Stirring arms in our putty mixer only push the batch round. We want small blades on them that also lift it, so that powder doesn't settle.

The arm is an upright stainless tube, 40 mm in diameter, at radius 172 from the shaft. The blade sits on its leading side. It must stay outside radius 125, as fixed baffles reach 122, and inside 280. Two blades sit on each arm, 140 mm apart in height, so keep each under 120 high. Speed is 62 rpm. At worst one blade meets 630 N. Nothing on it may trap putty, since the drum is hosed out each day. Four per mixer, 800 a year.

To lift putty, the blade needs a slope whose lower edge goes first. A flat plate set at a slant would touch the round arm at one point and weld badly. So the sheet is folded: an upright part 40 mm high lies along the tube for the weld, and below it a 50 mm leaf leans 40° forward. The leaf's lower edge runs 32 mm ahead of the fold.

Material is 4 mm 304. With 630 N at the middle of the leaf, the fold sees 16 N m across 110 mm, or 54 MPa. The fold also stiffens the parts that stand out past the tube.

The blade is 110 mm wide and goes on centred at radius 185, so it sweeps from radius 131 to 246, clear of the baffles. The inside bend radius is 6 mm, which rinses clean. The joint with the arm needs its weld for that: flat against round leaves a tapering slit on each side of the line where they touch, and putty would set in it. So one unbroken TIG weld with filler runs round the joint, along both slits from the blade's top edge down to the bend, and across both ends. It fills each slit out to 10 mm from that line, where the gap is 2.7 mm, and seals in whatever gap is left at the root. One laser-cut blank and one fold make it.

The part in OpenSCAD (millimetres):

```openscad
// Mixing blade, drawn lying down: in the mixer +y points down, +z forward and +x away from the shaft.
//
// The origin is at the fold, at radius 185; the face on z = 0 touches the tube.
// The weld, not drawn, fills the slits on both sides of that line and closes both ends.

$fn = 96;

BLADE_W = 110;
BLADE_T = 4;
FLAT_L = 40;
WING_L = 50;
WING_ANGLE = 40;
BEND_R = 6;  // inside

function polar(r, angle) = r * [cos(angle), sin(angle)];

function arc(centre, r, from, to) =
    let (n = ceil(abs(to - from) * $fn / 360))
    [for (i = [0:n]) centre + polar(r, from + (to - from) * i / n)];

// The section of a strip t thick on the left of the line through the fold, with a bend of inside radius r.
module bent(flat, wing, angle, t, r) {
    centre = [-(r + t) * tan(angle / 2), r + t];
    tip = polar(wing, angle);
    polygon(concat(
        [[-flat, 0]],
        arc(centre, r + t, -90, angle - 90),
        [tip, tip + polar(t, angle + 90)],
        arc(centre, r, angle - 90, -90),
        [[-flat, t]]
    ));
}

module blade() {
    rotate([90, 0, 90])
        linear_extrude(BLADE_W, center = true)
            bent(FLAT_L, WING_L, WING_ANGLE, BLADE_T, BEND_R);
}

blade();
```
